Design the disc that carries six swinging blades under a robotic mower. Heights are from the blades' underside.

- Motor hub: flange 38 across, its face at 6, facing down; a spigot 16 across reaches down through the disc. Three M4 x 8 screws from below on a 27 circle.
- Blades: 36 x 19 x 0.6 mm, pivoting 13 from one end on a 150 circle. Each must be free to swing right round.
- Blade screws: M4, with a shoulder 5 across and 1 long that seats on the insert, so that the head doesn't clamp the blade; in bought brass inserts 6 long, which need a 5 mm hole.
- Speed: 3,000 rpm. Each blade pulls outward with about 20 N; motor torque is 0.75 N m at peak.
- A second disc turns alongside, its axis 202 away.
- It strikes stones and roots, and runs in wet grass that sticks.
- -10 to 40 °C.
- 160,000 a year.

A flat plate stiff enough for stones would be thick and heavy. I mould the disc in PA6-GF30 as a wavy shell about 2.8 mm thick instead: six shallow bays with a hollow rib between each pair. The wave stiffens it, and the even wall cools without sinking.

Each bay's roof lies 0.4 mm above its blade. A turning blade sweeps 25 mm round its pivot and the bay's walls stay about 30 away, so it can fold right round after a blow. The ribs hang up to 5 mm below the blades and meet the ground first.

The disc is 172 mm across. The blades stand about 12 mm past it, so they cut before the rim touches the grass.

Six bosses on top hold the brass inserts, since a thread in plastic would wear as blades are changed. The middle is 3 mm thick, with a 16.2 mm hole that centres on the spigot.

CAD program (CadQuery, mm):

```python
"""Cutting disc."""

import math
import cadquery as cq


def polar(r, angle):
    return r * math.cos(math.radians(angle)), r * math.sin(math.radians(angle))


def circle_of(r, count, start=0):
    return [polar(r, start + k * 360 / count) for k in range(count)]


DRAFT = 1.0
CORNER = 1.5
DISC_R = 86
BLADE_R = 75
BLADE = (36, 19, 0.6)
DISC_SCREW_R = 13.5


def outline(corners, inset=0.0, z=0.0):
    """A closed wire through corners (x, y, radius), moved inward by inset."""
    points = [cq.Vector(c[0], c[1], z) for c in corners]
    bends = []
    for k, p in enumerate(points):
        a = (p - points[k - 1]).normalized()
        b = (points[(k + 1) % len(points)] - p).normalized()
        turn = a.getAngle(b)
        p = p + cq.Vector(-a.y - b.y, a.x + b.x, 0) * (inset / (1 + a.dot(b)))
        if len(corners[k]) > 2:
            r = corners[k][2] - inset
            leg = r * math.tan(turn / 2)
            middle = p + (b - a).normalized() * (r / math.cos(turn / 2) - r)
            bends.append((p - a * leg, middle, p + b * leg))
        else:
            bends.append((p,))
    edges = []
    for bend, after in zip(bends, bends[1:] + bends[:1]):
        if len(bend) > 1:
            edges.append(cq.Edge.makeThreePointArc(*bend))
        edges.append(cq.Edge.makeLine(bend[-1], after[0]))
    return cq.Wire.assembleEdges(edges)


def tiers(*levels):
    """A solid ruled through levels (corners, inset, z)."""
    return cq.Workplane(obj=cq.Solid.makeLoft([outline(*level) for level in levels], True))


def lean(height, draft=DRAFT):
    return abs(height) * math.tan(math.radians(draft))


def spun(*profile):
    """A profile (r, z) revolved about Z."""
    return cq.Workplane("XZ").polyline(profile).close().revolve(360, (0, 0, 0), (0, 1, 0))


def peg(d, z0, z1, draft=DRAFT):
    """A round boss of diameter d at z0, narrowing toward z1."""
    return spun((0, z0), (d / 2, z0), (d / 2 - lean(z1 - z0, draft), z1), (0, z1))


def around(count, solid):
    return [solid.rotate((0, 0, 0), (0, 0, 1), k * 360 / count) for k in range(count)]


BAY = [(42, -14, 11), (64, -29.5, 30), (160, -84), (160, 84), (64, 29.5, 30), (42, 14, 11)]
BAY_Z = BLADE[2] + 0.4


def inside_corner(edge):
    """Whether an edge of the disc lies in a hollow corner."""
    middle = edge.positionAt(0.5)
    if math.hypot(middle.x, middle.y) > DISC_R - 1:
        return False
    box = edge.BoundingBox()

    def within(low, high):
        return low - 0.05 < box.zmin and box.zmax < high + 0.05

    return (
        within(BAY_Z, BAY_Z)  # roofs of the bays
        or within(3, 3)  # roof of the dish
        or (within(-2.2, -1.2) and edge.geomType() != "LINE")  # foot of the hub and of the bays
        or (within(BAY_Z + 2.8, BAY_Z + 2.8) and edge.geomType() == "CIRCLE" and edge.radius() < 6)  # bosses
    )


def under_disc():
    """The room below a disc: six bays for the blades between its ribs, and a dish round the hub."""
    under = spun((21, 3), (30, -5), (155, -3), (155, -40), (0, -40), (0, 3))
    for bay in around(6, tiers((BAY, -4.2, -6), (BAY, 0, BAY_Z))):
        under = under.union(bay)
    return under


over = spun((22, 6), (31, -2.2), (DISC_R + 4, -1.2), (DISC_R + 4, 15), (0, 15), (0, 6))
for bay in around(6, tiers((BAY, -6.6, -4), (BAY, -2, BAY_Z + 2.8))):
    over = over.cut(bay)

disc = peg(2 * DISC_R, -6, 8).cut(under_disc()).cut(over)
for x, y in circle_of(BLADE_R, 6):
    disc = disc.union(peg(10, BAY_Z + 1, BAY_Z + 9).translate((x, y, 0)))
disc = disc.edges().filter(inside_corner).fillet(CORNER)

holes = (
    cq.Workplane("XY")
    .circle(16.2 / 2)
    .extrude(10)
    .pushPoints(circle_of(DISC_SCREW_R, 3))
    .circle(4.5 / 2)
    .extrude(10)
    .pushPoints(circle_of(BLADE_R, 6))
    .circle(5 / 2)
    .extrude(BAY_Z + 7.5)
)

result = disc.cut(holes)
```
